We need the upper case of a hobby servo. It carries the upper ends of the gear shafts and mounts the servo on a panel. Datum: case centre, x toward the output, z up from the base; mm.

- Lower case: joint at z 27.2, outline 41x20. Its four pegs, 2.4x2 at (±15, ±8), reach z 30.8; the two at x 15 are cut back to a 9 mm radius about x 10.3, clear of the wheel there.
- Panel: face at z 27.2, four 4.4 holes on 48.5x10.
- Four 2 mm tapping screws at (±18.1, ±7.6), tips at z 33.4.
- x 10.3: 13x3.5 bearing from z 33.8, 376 N sideways; 5.9 shaft leaving upward; horn above z 40.2; 17.36 wheel up to z 30.62.
- x −0.7: 4x2 bush from z 33.5, 170 N; its 2 mm pin ends at z 36.61; 14.79 wheel up to z 33.4.
- x −9.7: 4x2 bush from z 34.92; 4.41 pinion up to z 34.82.
- Label 10.6x16x0.2 on top.

Dry use, 100,000 a year.

The bearing's 376 N decides the inside. Its seat, 12.96 mm for a press, is a ring with a 1.1 mm wall, tied to the case walls by ribs. Above it the shaft boss is hollowed only to 5.6 mm radius, so a shoulder holds the outer ring.

The bearing reaches z 37.3, so only a platform over the gears rises to z 38.1; the rest of the roof stays at z 36. The boss ends at z 40, just under the horn.

The part is moulded in PA6-GF30 with 1 mm walls and a straight pull. The tabs are 2.6 mm thick and 54.6 mm over their ends, each with a low rib, and their holes open outward through slots. The corner posts have 1.7 mm pilots, and the screws reach 6.2 mm into them. The pegs meet walls and posts with 0.06 mm of play. A shallow frame takes the label.

CAD program (CadQuery, mm):

```python
"""Top case."""

import cadquery as cq

FIRST_PINION, SECOND_WHEEL = (0.3, 12, 0.35), (0.3, 48, -0.35)
THIRD_PINION, OUTPUT_WHEEL = (0.4, 13, 0.3), (0.4, 42, -0.3)


def centres(pinion, wheel):
    return pinion[0] * (pinion[1] + wheel[1]) / 2


OUTPUT_X = 10.3
CENTRE_X = OUTPUT_X - centres(THIRD_PINION, OUTPUT_WHEEL)
END_X = CENTRE_X - centres(FIRST_PINION, SECOND_WHEEL)
CASE_L, CASE_W, CASE_R = 41, 20, 1
UPPER_SEAM = 27.2
SHOULDER = 36
PLATFORM_TOP = 38.1
FRAME_TOP = 38.4
BOSS_TOP = 40
SKIN_DRAFT = 1
DRAFT = 0.5
EDGE_R, FINE_R = 0.3, 0.15
TAB_SPAN, TAB_ROOT_W, TAB_END_W, TAB_T, TAB_R = 54.6, 19.9, 19.4, 2.6, 1.2
MOUNT_X, MOUNT_Y, MOUNT_D, MOUNT_SLOT = 48.5, 10, 4.4, 2.6  # standard servo bay, 48.5 x 10
TAB_RIB_SPAN, TAB_RIB_W, TAB_RIB_H = 48.8, 1.9, 1.1
PLATFORM_W, PLATFORM_R, PLATFORM_BLEND, NOSE_X, NOSE_R = 17.8, 9.8, 6, -10.2, 7
FRAME_X, FRAME_L, FRAME_R = -7.9, 13, 0.5
LABEL_L = 10.6
LABEL_W = 16
LABEL_R = 0.5
LABEL_PLAY = 0.2
BUMP_D, BOSS_D = 2.8, 13.2
RELIEF_H = 1.4
WALL = 1
THIN_WALL = 0.9
LEAST_WALL = 0.8
RIB_T = 1.1
INSIDE_R = 0.6
FLOOR_R = 0.25
SCREW_X = 18.1
SCREW_Y = 7.6
POST_R = 1.9
SCREW_L = 32
SCREW_PITCH = 0.6
PILOT_D, CLEAR_D, TIP_ROOM = 1.7, 2.2, 0.8
LEAD_IN = 0.3
PIN_D = 2
BUSH_D = 4
BUSH_L = 2
BUSH_PROUD = 0.3
UPPER_BEARING = (6, 13, 3.5)  # bore, outside, width: 686
UPPER_SEAT, BUSH_SEAT = [size - 0.04 for size in (UPPER_BEARING[1], BUSH_D)]  # pressed in
END_PLAY, GEAR_GAP = 0.1, 0.3  # at each end of each stack of gears, and round the teeth
FACE_GAP = GEAR_GAP + 2 * END_PLAY  # between gears on different axes, so that the gap is left when both have floated
SECOND_FACE = 1.5
THIRD_FACE = 2.28
OUTPUT_FACE = 4
SECOND_PINION_FACE = 4.2
THIRD_PINION_FACE = OUTPUT_FACE + FACE_GAP
UPPER_BEARING_Z = PLATFORM_TOP - LEAST_WALL - UPPER_BEARING[2]
TOP_BUSH_Z = UPPER_BEARING_Z - BUSH_PROUD
TRAIN_TOP = TOP_BUSH_Z - END_PLAY
THIRD_Z = TRAIN_TOP - THIRD_FACE - THIRD_PINION_FACE
SECOND_Z = THIRD_Z - FACE_GAP - SECOND_FACE
HAT_H = TRAIN_TOP - THIRD_FACE - FACE_GAP - SECOND_Z
END_BUSH_Z = SECOND_Z + HAT_H + SECOND_PINION_FACE + END_PLAY
SHAFT_HOLE_D = 6.2
JOURNAL_TOP = UPPER_BEARING_Z + UPPER_BEARING[2]
CORNERS = [(sx * SCREW_X, sy * SCREW_Y) for sx in (-1, 1) for sy in (-1, 1)]


def level(z, x=0):
    return cq.Workplane("XY", origin=(x, 0, z))


def edges_at(part, z, half_l, half_w):
    """The level edges at that height whose middles lie within those bounds."""
    found = []
    for e in part.edges().vals():
        start, middle, end = e.positions([0, 0.5, 1])
        if all(abs(p.z - z) < 0.001 for p in (start, middle, end)) and abs(middle.x) < half_l and abs(middle.y) < half_w:
            found.append(e)
    return found


def rounded_rect(length, width, radius):
    return cq.Sketch().rect(length, width).vertices().fillet(radius).reset()


def room(length, width):
    """The room inside a case part, less its four corner posts."""
    return (
        cq.Sketch()
        .rect(length, width)
        .push([(sx * (SCREW_X + POST_R), sy * (SCREW_Y + POST_R)) for sx in (-1, 1) for sy in (-1, 1)])
        .rect(4 * POST_R, 4 * POST_R, mode="s")
        .reset()
        .vertices(cq.selectors.BoxSelector((-SCREW_X, -SCREW_Y, -1), (SCREW_X, SCREW_Y, 1)))
        .fillet(POST_R)
        .reset()
        .vertices("<X or >X or <Y or >Y")
        .fillet(INSIDE_R)
        .reset()
    )


def platform(inset):
    """Outline of the raised platform, or of the room under it."""
    start = FRAME_X - FRAME_L / 2 + FRAME_R + inset
    return (
        cq.Sketch()
        .push([((start + OUTPUT_X) / 2, 0)])
        .rect(OUTPUT_X - start, PLATFORM_W - 2 * inset)
        .reset()
        .push([(OUTPUT_X, 0)])
        .circle(PLATFORM_R - inset)
        .reset()
        .clean()
        .vertices(cq.selectors.BoxSelector((0, -CASE_W, -1), (OUTPUT_X, CASE_W, 1)))
        .fillet(PLATFORM_BLEND)
        .reset()
        .push([(NOSE_X, 0)])
        .circle(NOSE_R - inset)
        .reset()
        .clean()
        .vertices(cq.selectors.BoxSelector((start - 0.01, -CASE_W, -1), (start + 0.01, CASE_W, 1)))
        .fillet(FRAME_R - 0.1)
        .reset()
    )


def seat(diameter, depth, rise=LEAD_IN, lead=LEAD_IN):
    """A round seat with a lead-in at its mouth; it runs up from z = 0."""
    return (
        cq.Workplane("XZ")
        .polyline([(0, 0), (diameter / 2 + rise, 0), (diameter / 2, lead), (diameter / 2, depth), (0, depth)])
        .close()
        .revolve(360, (0, 0, 0), (0, 1, 0))
    )


ceiling = PLATFORM_TOP - WALL

# mounting tabs
half = [(-TAB_SPAN / 2, -TAB_END_W / 2), (-SCREW_X, -TAB_ROOT_W / 2), (SCREW_X, -TAB_ROOT_W / 2), (TAB_SPAN / 2, -TAB_END_W / 2)]
tabs = cq.Sketch().polygon([*half, *[(-x, -y) for x, y in half], half[0]]).vertices("<X or >X").fillet(TAB_R).reset()
case = level(UPPER_SEAM).placeSketch(tabs).extrude(TAB_T, taper=SKIN_DRAFT)
case = case.faces(">Z").edges().fillet(EDGE_R)
tab_top = level(UPPER_SEAM + TAB_T)
case = case.cut(tab_top.rarray(MOUNT_X, MOUNT_Y, 2, 2).circle(MOUNT_D / 2).extrude(-TAB_T, taper=DRAFT))
tab_top = level(UPPER_SEAM + TAB_T)
case = case.cut(tab_top.rarray(TAB_SPAN, MOUNT_Y, 2, 2).rect(TAB_SPAN - MOUNT_X, MOUNT_SLOT).extrude(-TAB_T, taper=DRAFT))
case = case.union(level(UPPER_SEAM + TAB_T).slot2D(TAB_RIB_SPAN, TAB_RIB_W).extrude(TAB_RIB_H, taper=SKIN_DRAFT))
case = case.faces(">Z").edges().fillet(FINE_R)

# gear housing, platform, label frame and shaft boss
housing = level(UPPER_SEAM).placeSketch(rounded_rect(CASE_L, CASE_W, CASE_R)).extrude(SHOULDER - UPPER_SEAM, taper=SKIN_DRAFT)
case = case.union(housing).faces(">Z").edges().fillet(EDGE_R)
raised = level(SHOULDER - EDGE_R).placeSketch(platform(0)).extrude(PLATFORM_TOP - SHOULDER + EDGE_R, taper=SKIN_DRAFT)
case = case.union(raised).faces(">Z").edges().fillet(FINE_R)
frame = (
    level(SHOULDER, FRAME_X)
    .placeSketch(rounded_rect(FRAME_L, PLATFORM_W + FINE_R, FRAME_R))
    .extrude(FRAME_TOP - SHOULDER, taper=SKIN_DRAFT)
)
bump = level(SHOULDER, CENTRE_X).circle(BUMP_D / 2).extrude(FRAME_TOP - SHOULDER, taper=SKIN_DRAFT)
case = case.union(frame.union(bump)).faces(">Z").edges().fillet(FINE_R)
case = case.cut(
    level(FRAME_TOP, FRAME_X)
    .placeSketch(rounded_rect(LABEL_L + LABEL_PLAY, LABEL_W + LABEL_PLAY, LABEL_R))
    .extrude(PLATFORM_TOP - FRAME_TOP)
)
case = case.union(level(PLATFORM_TOP, OUTPUT_X).circle(BOSS_D / 2).extrude(BOSS_TOP - PLATFORM_TOP, taper=SKIN_DRAFT))
case = case.edges(
    cq.selectors.BoxSelector((OUTPUT_X - 1, -1, PLATFORM_TOP - 0.05), (OUTPUT_X + 1, 1, BOSS_TOP + 0.05))
).fillet(FINE_R)

# blends at the foot of the platform, the housing and the ribs
case = case.newObject(edges_at(case, SHOULDER, SCREW_X, CASE_W / 2 - CASE_R / 2)).fillet(EDGE_R)
case = case.newObject(
    edges_at(case, UPPER_SEAM + TAB_T, CASE_L / 2, CASE_W / 2)
    + edges_at(case, UPPER_SEAM + TAB_T, TAB_RIB_SPAN / 2 + EDGE_R, TAB_RIB_W)
).fillet(EDGE_R)

# gear chamber, less the bearing housing, the bush bosses and the ribs that tie them to the walls
chamber = (
    level(UPPER_SEAM)
    .placeSketch(room(CASE_L - 2 * WALL, CASE_W - 2 * WALL))
    .extrude(SHOULDER - WALL - UPPER_SEAM, taper=DRAFT)
    .faces(">Z")
    .edges()
    .fillet(FLOOR_R)
)
chamber = chamber.union(
    level(SHOULDER - WALL - FLOOR_R)
    .placeSketch(platform(WALL))
    .extrude(PLATFORM_TOP - SHOULDER + FLOOR_R, taper=DRAFT)
    .faces(">Z")
    .edges()
    .fillet(FLOOR_R)
)
drop = UPPER_BEARING_Z - ceiling
bearing_housing = (
    level(ceiling)
    .moveTo(OUTPUT_X, 0)
    .circle(UPPER_BEARING[1] / 2 + RIB_T)
    .extrude(drop, taper=DRAFT)
    .moveTo(OUTPUT_X + CASE_W / 2, 0)
    .rect(CASE_W, THIN_WALL)
    .extrude(drop, taper=DRAFT)
    .moveTo(CENTRE_X, 0)
    .circle(BUSH_D / 2 + WALL)
    .extrude(drop, taper=DRAFT)
    .moveTo((CENTRE_X + OUTPUT_X) / 2, 0)
    .rect(OUTPUT_X - CENTRE_X, BUSH_D)
    .extrude(drop, taper=DRAFT)
    .pushPoints([(OUTPUT_X, 0), (CENTRE_X, 0)])
    .rect(THIN_WALL, CASE_W)
    .extrude(drop, taper=DRAFT)
)
end_drop = END_BUSH_Z + BUSH_PROUD - ceiling
end_boss = (
    level(ceiling)
    .moveTo(END_X, 0)
    .circle(BUSH_D / 2 + WALL)
    .extrude(end_drop, taper=SKIN_DRAFT)
    .moveTo((END_X + CENTRE_X) / 2, 0)
    .rect(CENTRE_X - END_X, THIN_WALL)
    .extrude(end_drop, taper=SKIN_DRAFT)
)
case = case.cut(chamber.cut(bearing_housing).cut(end_boss))

# bearing seat, hollow of the shaft boss and bush seats
case = case.cut(seat(UPPER_SEAT, UPPER_BEARING[2]).translate((OUTPUT_X, 0, UPPER_BEARING_Z)))
case = case.cut(
    level(JOURNAL_TOP, OUTPUT_X)
    .circle(BOSS_D / 2 - WALL)
    .extrude(BOSS_TOP - WALL - JOURNAL_TOP, taper=SKIN_DRAFT)
    .faces(">Z")
    .edges()
    .fillet(FLOOR_R)
)
case = case.cut(seat(SHAFT_HOLE_D, WALL).translate((OUTPUT_X, 0, BOSS_TOP - WALL)))
for x, z in ((CENTRE_X, TOP_BUSH_Z), (END_X, END_BUSH_Z)):
    case = case.cut(seat(BUSH_SEAT, BUSH_L - BUSH_PROUD).translate((x, 0, z + BUSH_PROUD)))
case = case.cut(level(ceiling, CENTRE_X).circle(PIN_D / 2 + GEAR_GAP).extrude(-(ceiling - TOP_BUSH_Z - BUSH_L)))

# pilot holes for the case screws
pilot = seat(PILOT_D, RELIEF_H + SCREW_L + TIP_ROOM - UPPER_SEAM, (CLEAR_D - PILOT_D) / 2, SCREW_PITCH)
for x, y in CORNERS:
    case = case.cut(pilot.translate((x, y, UPPER_SEAM)))

result = case
```
